- Joins a dispensing tool's frame to the adapter on a robot's flange, in line and at a fixed angle.
- Datum: the adapter's face, z toward the tool.
- Adapter: 16 bore in the centre, four M5 threads where a circle of 56 cuts the x and y axes, and a 5 mm dowel standing 3 proud at (15.75, 0).
- Tool frame: a plate lying at z = 19 with a 10 bore in the centre, screw holes for M5 at (±12, 0) and (0, 12), and a 4 mm dowel standing 8 out of it at (0, -15).
- The tool must come off and return to the same place.
- Worst load: the needle's tip, 276 ahead of the datum, is pushed sideways against something with 53 N, so 15 N m.
- 150 pieces yearly.

Everything that centres is round and on one axis, so this is a turned part in 6061. A 16 mm spigot, 3 long, centres it in the adapter, and a 10 mm nose, 5 long, centres the tool frame.

The lower end is a disc of 75 x 8 with four 5.5 holes. Above it the body narrows to 38, which leaves almost 5 beside each M5 head for fitting the screws. The neck still holds the three M5 threads and the 4 mm dowel hole. At 15 N m its bending stress is 15,000 / 5,390 = 2.8 MPa, so access sets its size and strength doesn't.

Both dowel holes are 0.05 over size. The spigots centre the part, and the dowels only fix the angle.

CAD program (CadQuery, mm):

```python
"""Tool stem. The flange's dowel runs on through the adapter and clocks it. The adapter's face, the brief's datum, lies at z = 141 here."""

import cadquery as cq

PITCH = {3: 0.5, 4: 0.7, 5: 0.8, 6: 1, 8: 1.25, 10: 1.5, 12: 1.75}
CLEAR = {3: 3.4, 4: 4.5, 5: 5.5, 6: 6.6, 8: 9, 10: 11, 12: 13.5}
PLAY = 0.04
LEAD_IN = 0.5
PIN_PLAY = 0.05
SKIRT = 3
ISO_PCD = 31.5
ISO_PIN = 5
ADAPTER_END = 141
STEM_D = 75
STEM_NECK = 38
STEM_END = 160
STEM_PILOT = 16
TOOL_T = 8
STEM_PCD, HEAD_SCREWS = 56, [(12, 0), (0, 12), (-12, 0)]
TOOL_BACK = -19
HEAD_PILOT = (10, 5)
HEAD_PIN = 4
HEAD_PIN_AT = [(0, TOOL_BACK + TOOL_T / 2)]


def stepped(d, depth, core, floor):
    """A cutter for a blind hole down from the origin, with the drill's narrower hole and point under it."""
    return (
        cq.Workplane("XZ")
        .polyline([(0, 0.5), (d / 2, 0.5), (d / 2, -depth), (core, -depth), (core, floor), (0, floor - 0.36 * core)])
        .close()
        .revolve(360, (0, 0, 0), (0, 1, 0))
    )


def tapped(m, depth):
    """Blind threads, with the tap drill's hole under them."""
    return stepped(m, depth, (m - PITCH[m]) / 2, -depth - 2 * PITCH[m])


def reamed(d, depth):
    """Blind holes for pins, with the drill's hole under them."""
    return stepped(d, depth, d / 2 - 0.1, -depth - 1)


pilot = (
    cq.Workplane("XY", origin=(0, 0, ADAPTER_END - SKIRT))
    .circle((STEM_PILOT - PLAY) / 2)
    .extrude(SKIRT)
    .faces("<Z").edges().chamfer(LEAD_IN)
)
flange = (
    cq.Workplane("XY", origin=(0, 0, ADAPTER_END))
    .circle(STEM_D / 2)
    .extrude(TOOL_T)
    .edges("%CIRCLE").chamfer(LEAD_IN)
    .faces(">Z").workplane(origin=(0, 0, 0))
    .polarArray(STEM_PCD / 2, 0, 360, 4)
    .hole(CLEAR[5])
)
neck = (
    cq.Workplane("XY", origin=(0, 0, ADAPTER_END + TOOL_T))
    .circle(STEM_NECK / 2)
    .extrude(STEM_END - ADAPTER_END - TOOL_T)
    .faces(">Z").edges().chamfer(LEAD_IN)
)
nose = (
    cq.Workplane("XY", origin=(0, 0, STEM_END))
    .circle((HEAD_PILOT[0] - PLAY) / 2)
    .extrude(HEAD_PILOT[1])
    .faces(">Z").edges().chamfer(LEAD_IN)
)
stem = flange.union(pilot).union(neck).union(nose)

for x, y in HEAD_SCREWS:
    stem = stem.cut(tapped(5, 10).translate((x, y, STEM_END)))
for x, y in HEAD_PIN_AT:
    stem = stem.cut(reamed(HEAD_PIN + PIN_PLAY, TOOL_T + 1).translate((x, y, STEM_END)))
stem = stem.cut(
    reamed(ISO_PIN + PIN_PLAY, 3.5)
    .rotate((0, 0, 0), (1, 0, 0), 180)
    .translate((ISO_PCD / 2, 0, ADAPTER_END))
)

result = stem
```
